- Supports a sheet-metal hose tray beside a lifting boom, at two places along it, 460 mm apart. The tray runs on 140 mm past the front support and 470 mm past the rear one.
- Datum: the boom's side face, a 6 mm steel wall. Distances run outward from it.
- The tray's flat underside is level and spans 20 to 120 mm from the datum.
- The tray with its hoses weighs about 13 kg. The worst load is a person leaning on the outer edge with 500 N, at the tray's rear end.
- Hoses and hands pass close by, so nothing may stick out past the tray.
- Rain; 300 a year.

A short cantilever under a flat tray can be flat itself: 110 × 50 × 10 mm, laser cut from S355 plate. It is welded to the boom at one end and to the tray on top.

Leaning on the rear end levers the tray over the rear support, which takes 500 N × 930 / 460 = 1,011 N. At the outer edge's full lever that gives 1,011 N × 0.12 m = 121 Nm at the boom, and the tray's weight adds 8 Nm. With a section modulus of 50 × 10² / 6 = 833 mm³, the stress is 155 MPa, under half of the plate's yield strength of 355 MPa. A gusset is therefore unnecessary, and the space under the tray stays open.

The plate stops 10 mm short of the tray's outer edge. That hides its end and leaves a ledge for the weld. The two outer corners are rounded to 8 mm for passing hands and hoses, while the root keeps its full 50 mm width against the boom.

The part in build123d (millimetres):

```python
"""Tray bracket."""

import functools
import math
from build123d import *

BOOM_W = 150
TRAY_X = 145
TRAY_W = 100
TRAY_BAR_T = 10


def piece(make):
    """Builds a piece once, and labels it with its name."""
    @functools.cache
    @functools.wraps(make)
    def made(*name):
        part = make(*name)
        part.label = name[0] if name else make.__name__[5:].replace("_", " ").capitalize()
        return part
    return made


def outline(*corners):
    """A face through the corners (u, v); a third number rounds that corner."""
    spots, ends = [Vector(c[0], c[1]) for c in corners], []
    for k, (corner, b) in enumerate(zip(corners, spots)):
        back, on = (spots[k - 1] - b).normalized(), (spots[(k + 1) % len(spots)] - b).normalized()
        r, half = corner[2] if len(corner) > 2 else 0, math.radians(back.get_angle(on)) / 2
        ends.append([b + back * r / math.tan(half), b + (back + on).normalized() * (r / math.sin(half) - r), b + on * r / math.tan(half)] if r else [b])
    edges = [Edge.make_three_point_arc(*e) for e in ends if len(e) == 3]
    edges += [Edge.make_line(a[-1], b[0]) for a, b in zip(ends, ends[1:] + ends[:1]) if (a[-1] - b[0]).length > 1e-6]
    face = Face(Wire(edges))
    return face if face.normal_at().Z > 0 else -face


def tray_bar(root):
    """From the boom out under a tray; its origin lies under the tray's middle."""
    with BuildPart() as p:
        with BuildSketch():
            add(outline((root - TRAY_X, -25), (TRAY_W / 2 - 10, -25, 8), (TRAY_W / 2 - 10, 25, 8), (root - TRAY_X, 25)))
        extrude(amount=TRAY_BAR_T)
    return p.part


@piece
def make_tray_bracket():
    return tray_bar(BOOM_W / 2)


result = make_tray_bracket()
```
